We need a cover for the cable junction on the back of a robot's turret. It keeps spatter and hands off, and comes off for service without unplugging anything. It carries only itself and turns with the turret at up to 175°/s.

Datum: turning axis at floor level; x rearward, y right, z up, mm.

- Turret pads: a rear face at x = 136 with M5 threads at y = ±35, z = 272; side faces at y = ±86.3 with one M5 each at x = 121, z = 276.
- Junction: x 63 to 132, y −60 to 24, z 373 to 423.
- Cables of 18, 18 and 16 leave to the right near x 92 to 120, z 365 to 400. Leads of 14, 11 and 7 leave to the left near x 82 to 105, z 382 to 394. Harnesses of 20, 13, 18 and 16 come up from below near x = 110, at y from −41 to 62. Another lead of 7 leaves by the front near y = 70, z = 425.
- The turret's cone has radius 142 at z = 242 and 125 at z = 320. The motor in front ends at x = 55, and its plug hangs down to z = 456.
- An M5 earth stud is needed inside.

Make 600 a year.

Service decides the shape: the box must slide on from behind over finished cabling. So it has a back, a top and two sides, and is open at the front and below. The cable slots in both sides run out to the front edge, 48 mm high on the left and 74 mm on the right, and end in round corners. Self-adhesive rubber edge trim for 1.5 mm sheet goes on them after coating wherever a cable can touch, 135 mm on the left and 130 mm on the right, because the cut steel would chafe it.

It bears no load, so 1.52 mm steel is enough, laser cut with three flanges bent and then powder coated. The box is 176 mm wide, which puts its inner walls 0.2 mm outside the turret's side faces. It reaches from z = 286 to 443, below the motor's plug, and its front edge stops 4 mm behind the motor. The lower front corners are cut away along the cone. On the right this cut nearly meets the slot: a wall run out to the front edge would leave a sharp tongue 33 mm long that tapers to 0.25 mm and can cut hands and cables. So the right wall under the slot ends at x = 92, where it is 15 mm high, with rounded corners.

Tabs reach down to the four M5 threads, with 6 mm holes to take up bending errors. The right wall has the earth stud's hole. The back has no opening but its two screw holes: no cable or plug passes through it, and an opening would let in spatter and fingers.

The part in FreeCAD (millimetres):

```python
"""Turret box."""

import math
import FreeCAD as App
import Part
from FreeCAD import Vector

UP = App.Placement()
LEFT = App.Placement(Vector(0, 0, 0), App.Rotation(Vector(1, 0, 0), 90))
ACROSS = App.Placement(Vector(0, 0, 0), App.Rotation(Vector(0, 1, 0), 90) * App.Rotation(Vector(0, 0, 1), 90))  # sketches in y and z
THIN = 1.52
CORNER_GAP = 0.2
BEND = 2 * THIN  # outer radius of the bends


def outline(z, *corners):
    """A closed wire at height z, through corners (u, v) or (u, v, radius)."""
    points, bends = [Vector(c[0], c[1], z) for c in corners], []
    for k, corner in enumerate(corners):
        p, r = points[k], corner[2] if len(corner) > 2 else 0
        if r:
            a = (points[k - 1] - p).normalize()
            b = (points[(k + 1) % len(points)] - p).normalize()
            half_angle = a.getAngle(b) / 2
            reach = r / math.tan(half_angle)
            middle = (a + b).normalize() * (r / math.sin(half_angle) - r)
            bends.append((p + a * reach, p + middle, p + b * reach))
        else:
            bends.append((p,))
    edges = []
    for bend, following in zip(bends, bends[1:] + bends[:1]):
        if len(bend) > 1:
            edges.append(Part.Arc(*bend).toShape())
        if (bend[-1] - following[0]).Length > 1e-6:
            edges.append(Part.makeLine(bend[-1], following[0]))
    return Part.Wire(edges)


def rectangle(u0, u1, v0, v1, r=0):
    return (u0, v0, r), (u1, v0, r), (u1, v1, r), (u0, v1, r)


def prism(at, corners, z0, z1):
    solid = Part.Face(outline(z0, *corners)).extrude(Vector(0, 0, z1 - z0))
    return solid.transformed(at.toMatrix())


def bent(at, edge, side, z0, z1):
    """The bend between the back and the wall with its outside at edge; side is 1 or -1, the way that wall faces."""
    outside = BACK_X + THIN
    return prism(at, (
        (outside, edge - side * BEND),
        (outside, edge, BEND),
        (outside - BEND, edge),
        (outside - BEND, edge - side * THIN),
        (BACK_X, edge - side * THIN, THIN),
        (BACK_X, edge - side * BEND),
    ), z0, z1)


BACK_X = 136
BOX_SIDE_X, BOX_SIDE_Z = 121, 276

TURRET_BOX_WIDTH, TURRET_BOX_LOW, TURRET_BOX_TOP, TURRET_BOX_FRONT = 176, 286, 443, 59
BOX_SLOTS = {-1: rectangle(0, 115, 351, 399, 23.5), 1: rectangle(0, 126, 338, 412, 16)}  # left, right; rubber edge trim goes on them
RIGHT_WALL_END = 92  # under the slot

half = TURRET_BOX_WIDTH / 2
wall_x = BACK_X + THIN - BEND  # where the walls meet their bends
bend_y, bend_z = half - BEND, TURRET_BOX_TOP - BEND
gap_y, gap_z = half - THIN - CORNER_GAP, TURRET_BOX_TOP - THIN - CORNER_GAP

# back, top and side walls
box = prism(ACROSS, rectangle(-bend_y, bend_y, TURRET_BOX_LOW, bend_z), BACK_X, BACK_X + THIN)
sheets = [
    bent(LEFT, TURRET_BOX_TOP, 1, -bend_y, bend_y),
    prism(UP, ((wall_x, -gap_y), (wall_x, gap_y), (TURRET_BOX_FRONT, gap_y, 2), (TURRET_BOX_FRONT, -gap_y, 2)), TURRET_BOX_TOP - THIN, TURRET_BOX_TOP),
]
side_wall = ((wall_x, TURRET_BOX_LOW), (wall_x, gap_z), (TURRET_BOX_FRONT, gap_z, 2), (TURRET_BOX_FRONT, TURRET_BOX_LOW, 2))
for side, z in ((-1, half - THIN), (1, -half)):
    sheets.append(bent(UP, side * half, side, TURRET_BOX_LOW, bend_z))
    sheets.append(prism(LEFT, side_wall, z, z + THIN))
sheets.append(prism(ACROSS, ((6 - half, 264, 3), (6 - half, TURRET_BOX_LOW), (half - 6, TURRET_BOX_LOW), (half - 6, 264, 3)), BACK_X, BACK_X + THIN))
box = box.multiFuse(sheets).removeSplitter()

box = box.cut(prism(LEFT, ((50, 280), (106, 280), (90, 330, 20), (50, 340)), -half - 1, half + 1))  # clears the turret's cone
for side, corners in BOX_SLOTS.items():
    wall = App.Placement(Vector(0, side * half, 0), LEFT.Rotation)
    box = box.cut(prism(wall, corners, -THIN, THIN))
right_wall = App.Placement(Vector(0, half, 0), LEFT.Rotation)
box = box.cut(prism(right_wall, rectangle(50, RIGHT_WALL_END, 300, 350), -THIN, THIN))  # leaves no sharp tongue between cone and slot
box = box.removeSplitter()
ends = [e for e in box.Edges if abs(e.CenterOfMass.x - RIGHT_WALL_END) < 0.01 and abs(e.BoundBox.YLength - THIN) < 0.01 and abs(e.Length - THIN) < 0.01]
box = box.makeFillet(2, ends)

tab = ((BOX_SIDE_X - 10, BOX_SIDE_Z - 9, 6), (BOX_SIDE_X + 10, BOX_SIDE_Z - 9, 6), (BOX_SIDE_X + 10, TURRET_BOX_LOW), (BOX_SIDE_X - 10, TURRET_BOX_LOW))
box = box.multiFuse([prism(LEFT, tab, z, z + THIN) for z in (-half, half - THIN)]).removeSplitter()

# screw holes
for y in (-35, 35):
    box = box.cut(Part.makeCylinder(3, THIN + 2, Vector(BACK_X - 1, y, 272), Vector(1, 0, 0)))
box = box.cut(Part.makeCylinder(3, TURRET_BOX_WIDTH + 2, Vector(BOX_SIDE_X, -half - 1, BOX_SIDE_Z), Vector(0, 1, 0)))
box = box.cut(Part.makeCylinder(2.5, THIN + 2, Vector(120, half - THIN - 1, 429), Vector(0, 1, 0)))  # earth, on a bare spot of the right wall

result = box
Part.show(result)
```
